Front and rear wheels of a small vehicle each turn on a chain-driven axle, eight a year in all. Take the outboard face of the outer bearing as datum. The two bearings, 15 x 32 x 9 mm, lie 0 to 9 and 76 to 85 mm inboard, with a loose tube between their inner rings. A wheel hub, bore 15 and 32 mm long, starts 5 mm outboard, and the wheel's plane is at 33 mm. A sprocket, bore 15 and 25 mm long, ends 118.5 mm inboard on two of a vehicle's four axles and 120 mm on the other two. A second loose tube, 8.5 or 10 mm long to suit, fills the gap between the inner bearing's inner ring and the sprocket. Hub and sprocket have 5 mm keyways and must be held endways. The wheel carries up to 295 N. The chain pulls with up to 1.25 kN, at worst 116 mm inboard, and brings 25 N m at 42 rpm.

The chain pull governs. It acts 35 mm beyond the inner bearing's centre, so the moment there is 44 N m, or 133 MPa in a 15 mm shaft. C45 takes that without heat treatment, and the axle is turned from bar with two keyways milled, 5 mm wide and 3 mm deep.

The bearing seats are 15.01 mm for a light press. Between them the shaft drops to 14.8 mm with 2 mm ramps, so the outer bearing isn't pressed along the whole length. The ends are 14.98 mm, and hub and sprocket slide on.

A collar, 20 mm in diameter and 5 mm long, fills the gap between bearing and hub and locates both. Each end has an M6 thread, 15 mm deep, for a clamping screw. The ends stop at least 0.5 mm short of hub and sprocket, so the screw's washer presses on those and not on the shaft. One length therefore serves all four.

CAD program (CadQuery, mm):

```python
"""End axle."""

import cadquery as cq

PROFILE = 20
PITCH = {3: 0.5, 4: 0.7, 5: 0.8, 6: 1, 8: 1.25, 12: 1.75}
CHAMFER = 0.5
RING_PRESS = 0.01  # inner rings on the axles
SLIP = 0.02  # hubs and sprockets on the axles, and the axles' outer rings in their seats
INNER_Y = 120
TOOTH_W = 5.3
MIDDLE_TEETH, END_TEETH = 16, 13  # as the middle and end wheels' diameters, 210 : 170, within 0.4%, so all rims run at one speed; the chain pulls with 960 N at the rated torque, a ninth of its breaking load
DRIVEN_TEETH, MOTOR_TEETH = 30, 17  # of the motor's own chain, which drives the middle axle
SPROCKET_HUB = {END_TEETH: (28, 25), MIDDLE_TEETH: (37, 23.5), MOTOR_TEETH: (40, 28), DRIVEN_TEETH: (60, 30)}  # stock hub diameter and whole length; the middle one has two rims
SIDE_T = 8
SIDE_IN = INNER_Y + PROFILE / 2
SIDE_OUT = SIDE_IN + SIDE_T
AXLE_D = 15
AXLE_BEARING = (AXLE_D, 32, 9, 20.4)  # bore, outside, width, inner ring
HOUSING_L = 77
AXLE_SEAT, AXLE_END = AXLE_D + RING_PRESS, AXLE_D - SLIP
AXLE_RELIEF_D, AXLE_RAMP = 14.8, 2  # between the two press seats
SPROCKET_SPACER_L = 10
FRONT_ROW = SIDE_IN - SPROCKET_SPACER_L - TOOTH_W / 2
REAR_ROW = FRONT_ROW - SPROCKET_HUB[MIDDLE_TEETH][1] + TOOTH_W  # the rows are the chains' planes, from the vehicle's middle
HOUSING_END = SIDE_OUT + HOUSING_L
COLLAR_D, COLLAR_L = 20, 5
HUB_L = 32
AXLE_TIP = COLLAR_L + HUB_L - 0.5
AXLE_THREAD = 15
KEY_W = 5
KEY_SHAFT = 3
KEY_L = 20
HUB_KEY_Z = COLLAR_L + 13
END_AXLE_IN = REAR_ROW - TOOTH_W / 2 + 0.5 - HOUSING_END
SPROCKET_KEY_Z = SIDE_IN - SPROCKET_SPACER_L - 0.5 - KEY_L / 2 - HOUSING_END
SEAT_Z = -HOUSING_L - SIDE_T
RELIEF_Z = (SEAT_Z + AXLE_BEARING[2], -AXLE_BEARING[2])


def drill_depth(d, thread):
    return thread + 3 * PITCH[d]


def tap(d, thread, z, way):
    """A blind tapped hole from height z, up (way 1) or down (way -1)."""
    start = cq.Workplane("XY", origin=(0, 0, z))
    thread_bore = start.circle(d / 2).extrude(way * thread)
    drill = start.circle((d - PITCH[d]) / 2).extrude(way * drill_depth(d, thread))
    return thread_bore.union(drill)


def keyways(*heights):
    """Keyways on the +x side of an axle, with their middles at these heights."""
    return (
        cq.Workplane("YZ", origin=(AXLE_D / 2 - KEY_SHAFT, 0, 0))
        .pushPoints([(0, z) for z in heights])
        .slot2D(KEY_L, KEY_W, 90)
        .extrude(KEY_W)
    )


low, high = RELIEF_Z
profile = [
    (0, END_AXLE_IN),
    (AXLE_END / 2 - CHAMFER, END_AXLE_IN),
    (AXLE_END / 2, END_AXLE_IN + CHAMFER),
    (AXLE_END / 2, SEAT_Z),
    (AXLE_SEAT / 2, SEAT_Z),
    (AXLE_SEAT / 2, low),
    (AXLE_RELIEF_D / 2, low + AXLE_RAMP),
    (AXLE_RELIEF_D / 2, high - AXLE_RAMP),
    (AXLE_SEAT / 2, high),
    (AXLE_SEAT / 2, 0),
    (COLLAR_D / 2, 0),
    (COLLAR_D / 2, COLLAR_L),
    (AXLE_END / 2, COLLAR_L),
    (AXLE_END / 2, AXLE_TIP - CHAMFER),
    (AXLE_END / 2 - CHAMFER, AXLE_TIP),
    (0, AXLE_TIP),
]

result = (
    cq.Workplane("XZ")
    .polyline(profile)
    .close()
    .revolve(360, (0, 0), (0, 1))
    .cut(keyways(HUB_KEY_Z, SPROCKET_KEY_Z))
    .cut(tap(6, AXLE_THREAD, AXLE_TIP, -1))
    .cut(tap(6, AXLE_THREAD, END_AXLE_IN, 1))
)
```
